- Collects the force of three planet gears and turns the output shaft with it.
- Datum: the face towards the planets, forward positive.
- Planet pins: three hardened rollers, 4.00 mm in diameter and 13.8 mm long, on 12 mm radius, 120 degrees apart. They are held at this end only. They may not stand out of the front.
- Planets: 10 mm wide, starting 0.05 mm behind the datum.
- Shaft end: 10.04 mm round with two flats 8.04 mm apart, from 0 to 5 mm; a 12 mm collar begins at 5 mm. The flats run parallel to a line 60 degrees from the first pin.
- Surroundings: internal teeth with a 35 mm bore; a fixed flange at 5.8 mm.
- Peak torque 12 N m, both ways, so 333 N on each pin; about 63 rpm in grease.
- 1,000 a year.

Each pin stands out on one side and levers on its hole, so the plate must be stiff and the holes square. I make it a plain disc, 32 mm across and 5 mm thick, turned from tempered 42CrMo4. It clears the ring teeth by 1.5 mm all round and leaves 2 mm of metal outside each pin hole.

The three holes are reamed to 3.98 mm in one set-up, because any error in their spacing loads one planet more than the others. The 0.02 mm of interference holds the pins, which end 0.1 mm under the front face.

The bore is 10 mm with two broached flats 8 mm apart. At 12 N m, pressure builds on half of each flat, 3 mm wide and about 4.2 mm long: 12 / 0.004 = 3,000 N, or some 240 MPa on average and about twice that at the outer edge. Tempered steel bears that, so the plate needs no hardening after reaming. A 0.3 mm lead-in at the front guides the shaft.

The model, in FreeCAD:

```python
"""Output carrier."""

import FreeCAD as App
import Part
from FreeCAD import Vector

EDGE = 0.3  # usual broken edge and lead-in
MODULE = 0.5
SUN = 24
PLANET = 24
CARRIER_T = 5
CARRIER_BORE = 10
PLANETS = 3
PIN_HOLE = 3.98  # reamed for a press fit
CARRIER_D = 32
DRIVE_FLATS = 8  # two flats take the output carrier's torque into the shaft
KEY_TURN = 60  # from the first planet pin
Z = Vector(0, 0, 1)


def rims(shape, *places):
    """The circular edges at these (diameter, z)."""
    circles = [e for e in shape.Edges if isinstance(e.Curve, Part.Circle)]
    return [e for e in circles if any(abs(2 * e.Curve.Radius - d) < 1e-4 and abs(e.Curve.Center.z - z) < 1e-4 for d, z in places)]


orbit = MODULE * (SUN + PLANET) / 2  # the radius of the planet pins
mouth = CARRIER_BORE / 2 + EDGE

plate = Part.makeCylinder(CARRIER_D / 2, CARRIER_T)

flats = Part.makeBox(CARRIER_D, DRIVE_FLATS, CARRIER_T, Vector(-CARRIER_D / 2, -DRIVE_FLATS / 2, 0))
flats.rotate(Vector(0, 0, 0), Z, KEY_TURN)
plate = plate.cut(Part.makeCylinder(CARRIER_BORE / 2, CARRIER_T).common(flats))
plate = plate.cut(Part.makeCone(0, mouth, mouth, Vector(0, 0, CARRIER_T - mouth)))  # lead-in

for i in range(PLANETS):
    pin = Part.makeCylinder(PIN_HOLE / 2, CARRIER_T, Vector(orbit, 0, 0))
    pin.rotate(Vector(0, 0, 0), Z, i * 360 / PLANETS)
    plate = plate.cut(pin)

plate = plate.removeSplitter()
result = plate.makeChamfer(EDGE, rims(plate, (CARRIER_D, 0), (CARRIER_D, CARRIER_T), (PIN_HOLE, 0)))
Part.show(result)
```
